Each castor of a 10 t indoor cart has two wheels side by side. The part wanted is the running surface of one wheel.

- It sits on a cast iron rim, 250 mm in diameter and 100 mm wide, and must never creep or come off.
- The axle's centre stands 150 mm above the floor, unloaded.
- Load: normally up to 21 kN. On a ridge, one wheel may take the whole 42.6 kN.
- Speed: about 20 m/min.
- The castor swings about an upright axis while loaded. The wheel's middle is 210 mm behind that axis and 100 mm to one side, so the surface twists on the floor as it rolls.
- Concrete with grit, joints and traces of oil. It must not damage the floor.
- 160 a year.

An axle height of 150 mm makes the wheel 300 mm in diameter, which leaves 25 mm of tread on the 250 mm rim. Plain rubber this thick would squash too far under 42.6 kN. I choose polyurethane of about 93 Shore A, which is firm enough for the load, still softer than the floor and resistant to oil.

It is cast straight onto the iron rim and bonds over the full 100 mm width. That bond stops creep without bolts or rings, and a poured mould is affordable at 160 a year.

The surface is crowned: the diameter falls by 4 mm from the middle to the sides. A lightly loaded wheel then bears mostly near its middle, so it scrubs less as the castor swings. The outer edges are rounded to 6 mm, because a sharp edge would chip at floor joints.

CAD program (CadQuery, mm):

```python
"""Castor tread."""

import cadquery as cq

TREAD_T = 25
TREAD_EDGE = 6
CASTOR_D = 300
CASTOR_W = 100
TREAD_CROWN = 2
CASTOR_CORE_D = CASTOR_D - 2 * TREAD_T


def make_castor_tread():
    """Crowned, so that it scrubs less as the castor swings."""
    core, edge, half = CASTOR_CORE_D / 2, CASTOR_D / 2 - TREAD_CROWN, CASTOR_W / 2
    section = (
        cq.Sketch()
        .segment((edge, half), (core, half))
        .segment((core, -half))
        .segment((edge, -half))
        .arc((edge, -half), (CASTOR_D / 2, 0), (edge, half))
        .assemble()
        .vertices(">X")
        .fillet(TREAD_EDGE)
    )
    return cq.Workplane("XZ").placeSketch(section).revolve(360, (0, 0, 0), (0, 1, 0))


result = make_castor_tread()
```
